Needed: 100,000 compound gears a year for the middle of a toy gear train, each turning at 137 rpm in grease on a 2 mm steel pin. Measured from the top of the pin's 3.6 mm collar, a 14-tooth acetal pinion (module 0.5, shift +0.3) drives it from 10.75 mm away at heights 0.9 to 4.3 mm with 3.5 N, and it drives a 33-tooth acetal wheel of module 0.5, 12.75 mm away at −0.9 to 0.9 mm, with 5 N. The floor lies at −1.4 mm, the boss under the collar is 4.2 mm across, a wheel of 8.5 mm radius turns on the 14-tooth pinion's axis from 4.3 to 6.5 mm, and the cover's boss ends at 10.4 mm.

The centres settle the teeth: 29 on the wheel, shifted by −0.3 to suit the small pinion, and 18 on the pinion, which need no shift.

The wheel overlaps the 33-tooth one in plan, so it runs 0.8 mm above it and as far below the wheel overhead. Rocking would eat that gap if the bore ended with the teeth. A hub therefore climbs past the upper wheel to just under the cover, for 10.1 mm of bore. With 0.2 mm of play the rim then rocks by only 0.15 mm. The hub is 3.6 mm across, because only 10.75 − 8.5 = 2.25 mm is free beside the pin's axis.

Underneath, a recess of 2.5 mm radius lets the pinion reach down round collar and boss to the level of its mate. PA6 is chosen to run against acetal on both sides. The mould parts under the wheel, and the gates sit on the pinion's end face, which touches nothing.

The model, in CadQuery:

```python
"""Second gear, upright on its pin's axis. z = 0 is the split between the case's halves, 5.4 mm above the top of the pin's collar."""

import math
import cadquery as cq


def polar(radius, angle):
    return (radius * math.cos(math.radians(angle)), radius * math.sin(math.radians(angle)))


MODULE = 0.5
PRESSURE_ANGLE = 20
THINNING = 0.05  # off each tooth: 0.1 of backlash in a mesh
SHIFT = 0.3  # plus on the two smallest pinions, minus on their wheels
SECOND_WHEEL_TEETH, SECOND_PINION_TEETH = 29, 18
HALF = 8  # height of each half of the case
PLATE = 1.2
INSIDE = HALF - PLATE
DRAFT, FINE_DRAFT = 1, 0.6
BORE_LEAD_IN = 0.2
PIN_D = 2
RUN = 0.2
GAP = 0.8  # between wheels that pass over each other: 0.3 of end float, about 0.4 of rocking on the pins, and the rest for the moulds
FACE = 1.8
LOW = -INSIDE + 0.5
THIRD_WHEEL_Z = (LOW, LOW + FACE)
SECOND_WHEEL_Z = (THIRD_WHEEL_Z[1] + GAP, THIRD_WHEEL_Z[1] + GAP + FACE)
HUB_FOOT = -5.3
HUB_TOP = 4.8
HUB_D, HUB_RECESS_R = 4, 2.5
SECOND_HUB_D = 3.6
WEB, RIM = 1.2, 1.2
RECESS_R = 0.3  # in the corners of recesses and pockets
GATE_D, WELL_D, WELL_DEPTH, PIP_H = 0.6, 1.5, 0.3, 0.2
SECOND_GATES = (2.95, 3, 0, LOW, -1)


def turned(profile):
    """A solid of revolution about the z axis, from (radius, height) corners."""
    return cq.Workplane("XZ").polyline(profile).close().revolve(360, (0, 0, 0), (0, 1, 0))


def taper(length, angle=DRAFT):
    return abs(length) * math.tan(math.radians(angle))


def pillar(d, start, end, angle=DRAFT):
    """A round boss or core pin, d across at height start and narrowing toward end."""
    return turned([(0, start), (d / 2, start), (d / 2 - taper(end - start, angle), end), (0, end)])


def ring(inner, outer, start, end):
    """A ring-shaped recess, or a round one if inner is 0, that narrows from its mouth at start to a floor with rounded corners."""
    lean = taper(end - start)
    profile = [(inner, start), (outer, start), (outer - lean, end), (inner + lean if inner else 0, end)]
    return turned(profile).faces(">Z" if end > start else "<Z").edges().fillet(RECESS_R)


def root_radius(teeth, shift=0.0):
    return MODULE * (teeth / 2 - 1.25 + shift)


def gear_outline(teeth, shift=0.0):
    """Involute teeth with full round roots; one tooth points along +x."""
    angle = math.radians(PRESSURE_ANGLE)
    pitch = MODULE * teeth / 2
    base, tip = pitch * math.cos(angle), pitch + MODULE * (1 + shift)
    foot = max(base, pitch + MODULE * (shift - 0.9))
    thickness = MODULE * (math.pi / 2 + 2 * shift * math.tan(angle)) - THINNING

    def flank(radius, side, middle):
        roll = math.acos(base / radius)
        half = thickness / (2 * pitch) + math.tan(angle) - angle - math.tan(roll) + roll
        return polar(radius, middle + side * math.degrees(half))

    step, halfway = 360 / teeth, (foot + tip) / 2
    outline = cq.Workplane("XY").moveTo(*flank(foot, -1, 0))
    for k in range(teeth):
        middle = k * step
        outline = (
            outline.threePointArc(flank(halfway, -1, middle), flank(tip, -1, middle))
            .lineTo(*flank(tip, 1, middle))
            .threePointArc(flank(halfway, 1, middle), flank(foot, 1, middle))
            .threePointArc(polar(root_radius(teeth, shift), middle + step / 2), flank(foot, -1, middle + step))
        )
    return outline.close()


def toothed(heights, teeth, shift=0.0):
    return gear_outline(teeth, shift).extrude(heights[1] - heights[0]).translate((0, 0, heights[0]))


def running_bore(d, foot, top):
    """A gear's bore; the lead-in at its foot finds the pin."""
    radius = (d + RUN) / 2
    return turned([(0, foot), (radius + BORE_LEAD_IN, foot), (radius, foot + BORE_LEAD_IN), (radius, top), (0, top)])


def gate_places(gates):
    radius, count, first = gates[:3]
    return [polar(radius, first + k * 360 / count) for k in range(count)]


def gate_wells(gates):
    """The wells of a gear's pin gates, each round the pip that its gate leaves."""
    face, way = gates[3:]
    floor, pip = face - way * WELL_DEPTH, face - way * (WELL_DEPTH - PIP_H)
    profile = [(0, face), (WELL_D / 2, face), (WELL_D / 2 - WELL_DEPTH / 2, floor), (GATE_D / 2 + PIP_H / 2, floor), (GATE_D / 2, pip), (0, pip)]
    return [turned(profile).translate((x, y, 0)) for x, y in gate_places(gates)]


foot, top = SECOND_WHEEL_Z
gear = (
    toothed(SECOND_WHEEL_Z, SECOND_WHEEL_TEETH, -SHIFT)
    .union(toothed((LOW, foot), SECOND_PINION_TEETH))
    .cut(ring(HUB_D / 2, root_radius(SECOND_WHEEL_TEETH, -SHIFT) - RIM, top, foot + WEB))
    .cut(ring(0, HUB_RECESS_R, LOW, HUB_FOOT))
    .union(pillar(SECOND_HUB_D, top, HUB_TOP, FINE_DRAFT))
    .cut(running_bore(PIN_D, HUB_FOOT, HUB_TOP))
)
for well in gate_wells(SECOND_GATES):
    gear = gear.cut(well)

result = gear
```
